Design the revolving handle that the operator holds while cranking the 120 mm handwheel of a dividing head. It turns freely on a fixed axle, so that it does not rub in the fingers.

- The axle stands square on the wheel's flat rim face, 48.5 mm from the wheel's centre. Heights are from that face.
- Axle: 10 mm in diameter up to 20 mm, then a head 13 mm in diameter up to 24 mm, with a screwdriver slot in its end.
- The axle is screwed into the rim with the handle already on it, so the slot must stay within reach.
- The fingers must not rub on the head, which does not turn with the handle.
- The rim's flat allows 20 mm of diameter round the axle.
- Hand force: 100 N at most, across the axle. Cranking speed: up to 120 rpm.
- Surroundings: coolant, chips and hand oiling.
- Quantity: 600 a year.

This is a small sleeve that must spin on a 10 mm axle under a 100 N hand and cover the axle's head. All its surfaces are round about one axis, so it is turned from free-cutting steel bar, then satin chrome plated because coolant would rust it.

The bore is 10.1 mm. Over its 19 mm of length the hand presses with 100 / (10 × 19) = 0.5 MPa on average, and at 120 rpm the surfaces slide at only 63 mm/s. Steel on oiled steel is enough, without a bush.

A counterbore of 13.4 mm sinks the head inside the sleeve and leaves its slot open to a screwdriver. The floor of the counterbore is at 19.4 mm, against 20 mm under the head, so the sleeve keeps 0.6 mm of end float and cannot be clamped when the axle is tightened.

The outside is 16 mm, which leaves a 1.3 mm wall round the head; at 14 mm it would be 0.3 mm. The length of 24 mm covers the head, and the outer edge is rounded to 1 mm for the hand.

The part in build123d (millimetres):

```python
"""Grip."""

from build123d import *

GRIP_D = 16
GRIP_L = 24
AXLE_D = 10
AXLE_HEAD = (13, 4)
AXLE_L = 20


def outline(*corners):
    """A polygon; a third number at a corner is a chamfer, or, if negative, a radius."""
    with BuildSketch() as shape:
        Polygon(*[c[:2] for c in corners], align=None)
        for x, y, size in [c for c in corners if len(c) == 3]:
            corner = shape.vertices().sort_by_distance((x, y, 0))[0]
            chamfer(corner, size) if size > 0 else fillet(corner, -size)
    return shape.face()


def section(*corners):
    """The half section of a turned piece, from corners (diameter, z)."""
    return outline(*[(d / 2, *rest) for d, *rest in corners]).rotate(Axis.X, 90)


def grip_section():
    return section((AXLE_D + 0.1, 0, 0.3), (GRIP_D, 0, 0.5), (GRIP_D, GRIP_L, -1), (AXLE_HEAD[0] + 0.4, GRIP_L), (AXLE_HEAD[0] + 0.4, AXLE_L - 0.6), (AXLE_D + 0.1, AXLE_L - 0.6))


with BuildPart() as grip:
    revolve(grip_section(), Axis.Z)

result = grip.part
```
